- Holds a wave spring down on the stator of a small speed generator inside a motor.
- Spring: 71 inside, 79 outside, pressing with 150 N.
- Four posts on a 92 circle, on the diagonals, with M3 threads. Their tops set the ring's height.
- The generator's winding, 69.5 across, stands up through the middle.
- A screwdriver must reach the stator's rim, at radius 40, at the left and right, with the ring in place.
- Dry, closed compartment, up to about 100 °C.
- 5,000 a year.

This is a flat part with a modest load, 37.5 N a post, so it is 1.5 mm DC01. One stroke of a compound die cuts the outline and all the holes, and zinc plating keeps rust out of the compartment.

The bore is a compromise. It must clear the winding and still cover the spring; at 73 it leaves 1.75 mm round the winding and bears on the outer 3 mm of the spring.

Two windows, 7 by 20, let the screwdriver through. They start at radius 40.5, just outside the spring, so a band 4 mm wide stays unbroken over it. With 102 outside, nearly 3 mm of metal remains beyond the windows' corners. The screw holes are 3.4, plain clearance for M3.

The part in build123d (millimetres):

```python
"""Clamp ring."""

from build123d import *

DIAGONAL = (45, 135, 225, 315)
POST_R = 46
CLAMP_T = 1.5
CLAMP_D = 102
CLAMP_BORE = 73
PILLAR_HOLE = 3.4
TIMING_WINDOW, TIMING_WINDOW_R = (7, 20), 44

with BuildPart() as ring:
    with BuildSketch():
        Circle(CLAMP_D / 2)
        Circle(CLAMP_BORE / 2, mode=Mode.SUBTRACT)
        with PolarLocations(POST_R, 4, DIAGONAL[0]):
            Circle(PILLAR_HOLE / 2, mode=Mode.SUBTRACT)
        with PolarLocations(TIMING_WINDOW_R, 2):
            RectangleRounded(*TIMING_WINDOW, 2, mode=Mode.SUBTRACT)
    extrude(amount=CLAMP_T)

result = ring.part
```
